A toothed belt lifts the pickup door of a vending machine. Its lower pulley idles on a fixed pin, which is your part. 1,200 a year.

Measure from the bracket's face, on which the pin stands. The bracket is 3 mm thick and has a slot 5.2 mm wide, 5 mm longer than wide, running along the belt. An M5 screw, 8 mm long, comes through it from behind and clamps the pin wherever the belt is tight. The pulley is bushed, with a 12.02 mm bore and 20 mm length, and must not slide off. The belt's middle runs 14.5 mm out. The next obstacle is 35 mm out.

Belt load on the pin: up to 110 N, along the slot. Slow turning, damp air, no greasing.

The danger is rocking, because the pin stands over a slot. With a plain 12 mm shank as its foot, it rests on both sides of the 5.2 mm gap. The belt's moment is 110 x 14.5 = 1,600 N mm. The foot bears about 5 mm each way along the slot, so 320 N of clamping holds it down, and an M5 screw gives far more.

The shank is 11.96 mm for a running fit in the bush and 21.3 mm long, which leaves the pulley 1.3 mm of end play. An 18 mm head, 2.7 mm thick, keeps it on. The pulley slides on from the foot before the pin is bolted down.

I turn it from 303 stainless, which cuts freely and does not rust under an unlubricated bush. The M5 thread is 10 mm deep; the screw uses 5. Bending stress at the foot is about 10 MPa.

The model, in FreeCAD:

```python
"""Idler pin. Its foot stands on both sides of the bracket's slot, wide enough not to rock under the belt's pull."""

import FreeCAD as App
import Part
from FreeCAD import Vector

IDLER_PIN = (12, 18, 24, 10)
UP = Vector(0, 0, 1)
PITCH = {3: 0.5, 4: 0.7, 5: 0.8, 6: 1, 8: 1.25}


def turned(points, edge=0.3):
    """The half section of a turned piece, (r, z) anticlockwise; square outside corners are chamfered by edge."""
    spots, out = [Vector(x, 0, z) for x, z in points], []
    for k, here in enumerate(spots):
        u = (spots[k - 1] - here).normalize()
        v = (spots[(k + 1) % len(spots)] - here).normalize()
        out += [here + u * edge, here + v * edge] if here.x and u.cross(v).y > 0.99 else [here]
    return Part.Face(Part.makePolygon(out + out[:1]))


def spin(section):
    """Revolves a half section about z."""
    return section.revolve(Vector(0, 0, 0), UP, 360)


def tapped(shape, spot, way, d, depth):
    """Blind threads, drilled three pitches deeper."""
    thread = Part.makeCylinder(d / 2, depth, spot, way)
    drill = Part.makeCylinder((d - PITCH[d]) / 2, depth + 3 * PITCH[d], spot, way)
    return shape.cut(thread).cut(drill)


d, head, length, depth = IDLER_PIN
r = d / 2 - 0.02
pin = spin(turned([(0, 0), (r, 0), (r, length - 2.7), (head / 2, length - 2.7), (head / 2, length), (0, length)]))
pin = tapped(pin, Vector(0, 0, 0), UP, 5, depth)

result = pin.removeSplitter()
Part.show(result)
```
